Pivot blocks join a drone's camera plate to the deck below it. Four stand on the deck and four hang from the camera plate, all to one drawing.

- Pivot axis: 12 mm from the foot, parallel to it, for an M3 screw.
- Foot: bolted through sheet 2.5 or 3 mm thick by two M3 x 8 screws, 6 mm apart, square to the pivot.
- Two blocks sit side by side on one M3 x 25 screw, with 0.1 mm between them, a 0.5 mm washer and a 4 mm locknut.
- With the camera level, the opposite sheet lies 12 mm beyond the pivot; nothing may touch it as the camera swings.
- Load: 53 N from the camera, at worst on two blocks.
- 1,600 a year.

The screw sets the width. 25 - 0.5 - 4 - 0.1 leaves 20.4 mm for two blocks, so each is 9.5 mm wide and the screw still shows 1.4 mm beyond its nut.

The block is 12 mm long, with a top rounded at 6 mm about the pivot. It swings freely and stays 6 mm off the opposite sheet. At about 27 N a block, stress is small; the threads decide the material. Each foot screw holds by only 5 to 5.5 mm of thread, so the block is milled from 7075-T6.

The foot has two blind M3 threads, 6.5 mm deep. The screws reach at most 5.5 mm, so they clamp before they bottom, and the drilled holes end 2.7 mm short of the pivot bore. That bore is 3.3 mm. Chamfers of 0.5 mm round both side faces help the blocks slide past each other at assembly.

CAD program (OpenSCAD, mm):

```openscad
// Tilt block.

$fn = 96;

eps = 0.01;

M3 = 3;
M3_CORE = 2.5;
SIDES = [1, -1];
BLOCK_L = 12;
BLOCK_W = 9.5;
BLOCK_H = 12;
BLOCK_PITCH = 6;
BLOCK_THREAD = 6.5;
BLOCK_EDGE = 0.5;
PIVOT_BORE = 3.3;


// The block's side view, drawn in by inset all round.
module outline(inset = 0) {
    translate([-BLOCK_L / 2 + inset, inset])
        square([BLOCK_L - 2 * inset, BLOCK_H - inset]);
    translate([0, BLOCK_H])
        circle(BLOCK_L / 2 - inset);
}


// A blind M3 hole from z = 0 downward, with its tap drill and the drill's point.
module tapped(depth, beyond = 1.5) {
    end = depth + beyond;
    rotate_extrude()
        polygon([
            [0, eps],
            [M3 / 2, eps],
            [M3 / 2, -depth],
            [M3_CORE / 2, -depth],
            [M3_CORE / 2, -end],
            [0, -end - 0.3 * M3_CORE]
        ]);
}


// The pivot's bore along z, chamfered at both ends.
module pivot_bore() {
    r = PIVOT_BORE / 2;
    h = BLOCK_W / 2;
    rotate_extrude()
        polygon([
            [0, -h - eps],
            [r + BLOCK_EDGE + eps, -h - eps],
            [r, -h + BLOCK_EDGE],
            [r, h - BLOCK_EDGE],
            [r + BLOCK_EDGE + eps, h + eps],
            [0, h + eps]
        ]);
}


module block() {
    difference() {
        rotate([90, 0, 0])
            hull() {
                linear_extrude(BLOCK_W - 2 * BLOCK_EDGE, center = true)
                    outline();
                linear_extrude(BLOCK_W, center = true)
                    outline(BLOCK_EDGE);
            }
        translate([0, 0, BLOCK_H])
            rotate([90, 0, 0])
                pivot_bore();
        for (way = SIDES)
            translate([way * BLOCK_PITCH / 2, 0, 0])
                rotate([180, 0, 0])
                    tapped(BLOCK_THREAD);
    }
}

block();
```
